Weak photodiode signals on a meter's circuit board need a grounded metal cover, soldered down over the amplifiers. The circuit to be covered measures 38 × 23 mm and is up to 2.5 mm tall. Take its centre as datum, x along the long side, z up from the board.

Three photodiodes lie outside the +y edge, at x −9, 0 and +9. Each sends three bare leads, 0.46 mm thick and 1.8 mm apart, along the board's surface to pads inside; none may touch the cover. A battery bay limits the height to 5.5 mm, and supports for the board stand beyond y −13.5. There is no mechanical load apart from handling. 10,000 a year.

The cover has to conduct, take solder and cost little, which points to thin mild steel, stamped in a progressive die and tinned. At 0.3 mm thick and 40 × 25 × 3.5 mm outside, it leaves 3.2 mm of height for the 2.5 mm parts.

The four walls are bent down from the lid with an inside radius of one thickness. They stop short of each other at the corners, so that neighbouring bends do not tear the sheet.

Three notches, 5.2 mm wide and 1.5 mm high, let the leads in. Each group of leads is 4.1 mm wide, so more than 0.5 mm stays free on either side.

Two features serve the die. The 6 mm gaps in the end walls are where the strip's central carrier holds the blank, and the 2 mm hole in the lid locates it from station to station.

The model, in CadQuery:

```python
"""Shield can, drawn upside down: the lid's outside is at z = 0, the rim that is soldered to the board at z = CAN_H."""

import cadquery as cq

CAN_W = 40
CAN_L = 25
CAN_H = 3.5
CAN_T = 0.3
CAN_R = 0.3
CAN_GAP = 6
CAN_RELIEF, CAN_HOLE, CAN_NOTCH = 0.6, 2, (5.2, 1.5)
CAN_FLAT = (CAN_W / 2 - CAN_R - CAN_T, CAN_L / 2 - CAN_R - CAN_T)  # half the lid, to where the bends begin
DIODE_XS = (-9, 0, 9)
LOW = (True, True, False)


def make_shield_can():
    can = cq.Workplane("XY").box(2 * CAN_FLAT[0], 2 * CAN_FLAT[1], CAN_T, centered=LOW)

    # two bent troughs, one for each pair of walls
    length_x, length_y = (2 * (flat - CAN_RELIEF) for flat in CAN_FLAT)
    for bends, outer, inner in (
        ("|X and <Z", (length_x, CAN_L), (length_x, CAN_L - 2 * CAN_T)),
        ("|Y and <Z", (CAN_W, length_y), (CAN_W - 2 * CAN_T, length_y)),
    ):
        trough = cq.Workplane("XY").box(*outer, CAN_H, centered=LOW).edges(bends).fillet(CAN_R + CAN_T)
        cavity = (
            cq.Workplane("XY", origin=(0, 0, CAN_T))
            .box(*inner, CAN_H - CAN_T, centered=LOW)
            .edges(bends)
            .fillet(CAN_R)
        )
        can = can.union(trough.cut(cavity))

    gaps = (
        cq.Workplane("XY")
        .pushPoints([(s * (CAN_FLAT[0] + 1), 0) for s in (-1, 1)])
        .box(2, CAN_GAP, CAN_H, centered=LOW)
    )
    notches = (
        cq.Workplane("XY", origin=(0, 0, CAN_H - CAN_NOTCH[1]))
        .pushPoints([(x, CAN_L / 2) for x in DIODE_XS])
        .box(CAN_NOTCH[0], 2, CAN_H, centered=LOW)
    )
    hole = cq.Workplane("XY").circle(CAN_HOLE / 2).extrude(CAN_T)
    return can.cut(gaps).cut(notches).cut(hole)


result = make_shield_can()
```
